Cables for a robot rise inside its steel pedestal. On two sides there is an opening through which a fitter reaches the cable ties. Each opening needs a removable cover.

- The opening is 150 mm wide and 389 high, between two flat legs that lie in one plane.
- The legs have M6 threads 88 mm to each side of the middle, at 126 and 351 mm above the foot plate.
- The foot plate and the top plate both stand out beyond the legs, so the cover must fit between them.
- It keeps sparks and knocks off the cables, and need not be tight.
- One person takes it off and holds it in one hand.
- 400 a year, for a dry workshop.

With no load but knocks, a flat sheet is enough: 2 mm S235, laser-cut and painted. Bent edges would stiffen it, but four screws into the legs already hold it flat.

It is 200 mm wide, so it laps 25 mm over each leg and the screws sit 12 mm in from its edges. It is 363 high and starts 20 mm above the foot plate. That leaves 6 mm under the top plate, enough to lift it straight off without catching.

The four 6.6 mm holes match the threads with a little play. The corners are rounded to 6 mm, and the edge is broken by 0.3 mm all round on both faces, because hands hold it there. A break on the outer face alone would leave the back edge, on the side of the legs, sharp, and fingers close round it as soon as the cover is off. At 200 × 363 × 2 mm it weighs 1.1 kg.

CAD program (FreeCAD, mm):

```python
"""Pedestal hatch. z is the height above the floor: the foot plate's top is at z = 209, and the legs' outer face at y = 200."""

import FreeCAD as App
import Part
from FreeCAD import Vector

FOOT_Z = 620
EDGE_BREAK = 0.3  # on cut edges that a hand meets
CLEAR = {3: 3.4, 4: 4.5, 5: 5.5, 6: 6.6, 8: 9, 10: 11, 12: 13.5, 16: 17.5}


def grid(us, vs):
    return [(u, v) for u in us for v in vs]


def pair(spacing, middle=0):
    return middle - spacing / 2, middle + spacing / 2


SLEEPER_T = 20
RAIL_SEAT_H = 80
STRIP_T = 16
STRIP_Z = SLEEPER_T + RAIL_SEAT_H
RAIL_Z = STRIP_Z + STRIP_T
BLOCK_H = 55
CARRIAGE_T = 25
SKIM = 2
CARRIAGE_Z = RAIL_Z + BLOCK_H - SKIM
DECK = CARRIAGE_Z + CARRIAGE_T
PEDESTAL_FOOT_T = 17
PEDESTAL_TOP_T = 22
PEDESTAL_Z = DECK - SKIM
LEG_Z = (PEDESTAL_Z + PEDESTAL_FOOT_T, FOOT_Z - PEDESTAL_TOP_T)
LEG_HALF = 200
HATCH_W, HATCH_T = 200, 2
HATCH_BOLTS = grid(pair(HATCH_W - 24), (335, 560))

bottom, top = LEG_Z[0] + 20, LEG_Z[1] - 6
hatch = Part.makeBox(HATCH_W, HATCH_T, top - bottom, Vector(-HATCH_W / 2, LEG_HALF, bottom))

middle = LEG_HALF + HATCH_T / 2
corners = [e for e in hatch.Edges if abs(e.CenterOfMass.y - middle) < HATCH_T / 4]
hatch = hatch.makeFillet(6, corners)

rims = [e for e in hatch.Edges if abs(e.CenterOfMass.y - middle) > HATCH_T / 4]
hatch = hatch.makeChamfer(EDGE_BREAK, rims)  # front and back: fingers close round both

hatch = hatch.cut([Part.makeCylinder(CLEAR[6] / 2, HATCH_T, Vector(x, LEG_HALF, z), Vector(0, 1, 0))
                   for x, z in HATCH_BOLTS])

result = hatch
Part.show(result)
```
